When a 0.75 kg racing quadcopter runs into something, this bumper should meet it before the metal floor plate does. Take as datum the point midway between the two nose posts, on the plate's underside. The plate is 1.5 mm thick with sides at x = ±15.9 mm; its front edge lies 1 mm ahead of the datum on the centreline, 4.4 mm ahead at x = ±8 and 3.4 mm at the sides, with rounded corners. The posts, 6 mm across, rise from the plate at x = ±12.5, with screw heads 5.7 mm wide and 1.65 mm high below it. Two camera plates, 22 mm apart over their outsides, start 3.3 mm behind the datum. The ground is 2.5 mm below when the aircraft stands on its feet. It slides on from the front before the posts are fitted. Nine are needed a year, for outdoor use.

The posts and screws already stand where the bumper sits, so they can hold it. It slides over the plate's nose, and the posts and screw heads then pass through two 6.4 mm holes and lock it without fasteners of its own.

It is sintered in PA12, which is tough and allows a deep pocket without a mould. The pocket follows the plate's edge with 0.2 mm of clearance and is 1.7 mm high. It is printed on its back, so the pocket stands open.

The bumper is 5.8 mm high. Its underside stays 0.6 mm off the ground, so the aircraft still stands on its feet, and covers the screw heads by 0.25 mm. Ahead of the plate's foremost edge there are about 2.5 mm of plastic. The outer edges are rounded by 1.8 mm, so it glances off. A recess at the back clears the camera plates. With 0.2 mm of clearance round them it would be 22.4 mm wide, and its corners would leave only 0.16 mm of plastic beside the post holes, which is too thin to sinter. So the recess is 24 mm wide and starts 2 mm behind the datum, and opens into both holes above the plate. Each opening is 2.3 mm wide, too narrow for a 6 mm post to pass; below the plate the holes stay closed round the screw heads and still lock the bumper.

The part in OpenSCAD (millimetres):

```openscad
// Nose bumper. The nose points to -y; the origin is on the ground, 74 mm behind the brief's datum and 2.5 mm below it.

$fn = 96;
eps = 0.01;

PLATE_T = 1.5;
SOLE_T = 4;
ARM_Z = SOLE_T;
BOTTOM_Z = ARM_Z - PLATE_T;
POST_X = 12.5;
NOSE_Y = -74;
PRINT_GAP = 0.2;
LOBE = 3.4;  // plate round a standoff screw
BODY_X = POST_X + LOBE;
BOTTOM_NOSE = [[0, -75, 4], [8, -78.4, 3], [BODY_X, NOSE_Y - LOBE, 3]];
CAMERA_W = 19;  // 19 mm micro camera format, M2 at each side
SIDE_T = 1.5;
SIDE_Y = [-70.7, -55];
HEAD_CLEAR_D = 6.4;
BUMPER_Z = [0.6, 6.4];
BUMPER_BACK = -69.5;
BUMPER_SIDE = [[0, -77.2, 2], [8, -81.2, 4], [17.5, -79, 3.5], [17.5, BUMPER_BACK, 0]];
BUMPER_EDGE_R = 1.8;
RECESS_GAP = [1, 1.3];  // beside and ahead of the camera plates: opens the recess into the post holes, where a wall would be too thin to sinter

low = BUMPER_Z[0];
high = BUMPER_Z[1];

function pair(x, y) = [[-x, y], [x, y]];

NOSE_POSTS = pair(POST_X, NOSE_Y);

// The whole outline from its half at x >= 0.
function symmetric(half) = concat(
    half,
    [for (i = [len(half) - 1 : -1 : 0]) if (half[i][0] != 0) [-half[i][0], half[i][1], half[i][2]]]
);

function xy(c) = [c[0], c[1]];
function unit(v) = v / norm(v);

// The arc at corner p between a and b, moved into the material by inset.
// A sharp corner is on the back edge and moves only along x.
function corner(a, p, b, inset) =
    p[2] == 0 ? [[p[0] - sign(p[0]) * inset, p[1]]] :
    let (
        r = p[2],
        e = unit(xy(p) - xy(a)),
        f = unit(xy(b) - xy(p)),
        turn = atan2(cross(e, f), e * f),
        side = sign(turn),
        centre = xy(p) - e * r * tan(abs(turn) / 2) + side * r * [-e[1], e[0]],
        start = atan2(e[1], e[0]) - 90,
        steps = ceil($fn * abs(turn) / 360)
    )
    [for (i = [0 : steps])
        let (t = start + turn * i / steps)
        centre + (side * r - inset) * [cos(t), sin(t)]];

// Points of an outline from counterclockwise corners [x, y, radius].
function outline(corners, inset = 0) =
    let (n = len(corners))
    [for (i = [0 : n - 1])
        each corner(corners[(i + n - 1) % n], corners[i], corners[(i + 1) % n], inset)];

// The bumper's block, its upper and lower edges rounded except at the back.
module block() {
    corners = symmetric(BUMPER_SIDE);
    steps = $fn / 4;
    r = BUMPER_EDGE_R;
    quarter = [for (i = [0 : steps]) let (t = 90 * i / steps) [r * (1 - sin(t)), r * (1 - cos(t))]];
    levels = concat(
        [for (q = quarter) [q[0], low + q[1]]],
        [for (i = [steps : -1 : 0]) [quarter[i][0], high - quarter[i][1]]]
    );
    n = len(outline(corners));
    m = len(levels);
    top = (m - 1) * n;
    low_centre = m * n;
    high_centre = low_centre + 1;

    polyhedron(
        points = concat(
            [for (l = levels) for (p = outline(corners, l[0])) [p[0], p[1], l[1]]],
            [[0, BUMPER_BACK - 1, low], [0, BUMPER_BACK - 1, high]]
        ),
        faces = concat(
            [for (i = [0 : n - 1]) [low_centre, i, (i + 1) % n]],
            [for (k = [0 : m - 2]) for (i = [0 : n - 1])
                let (j = (i + 1) % n, a = k * n, b = a + n)
                each [[a + i, b + i, b + j], [a + i, b + j, a + j]]],
            [for (i = [0 : n - 1]) [high_centre, top + (i + 1) % n, top + i]]
        ),
        convexity = 6
    );
}

difference() {
    block();

    // the pocket for the bottom plate
    translate([0, 0, BOTTOM_Z - PRINT_GAP / 2])
        linear_extrude(PLATE_T + PRINT_GAP)
            offset(r = PRINT_GAP)
                polygon(outline(symmetric(concat(BOTTOM_NOSE, [[BODY_X, BUMPER_BACK + 1, 0]]))));

    for (p = NOSE_POSTS)
        translate([p[0], p[1], low - eps])
            cylinder(d = HEAD_CLEAR_D, h = high - low + 2 * eps);

    // room for the camera and its plates
    recess_w = CAMERA_W + 2 * SIDE_T + 2 * RECESS_GAP[0];
    translate([-recess_w / 2, SIDE_Y[0] - RECESS_GAP[1], BOTTOM_Z])
        cube([recess_w, 5, high]);
}
```
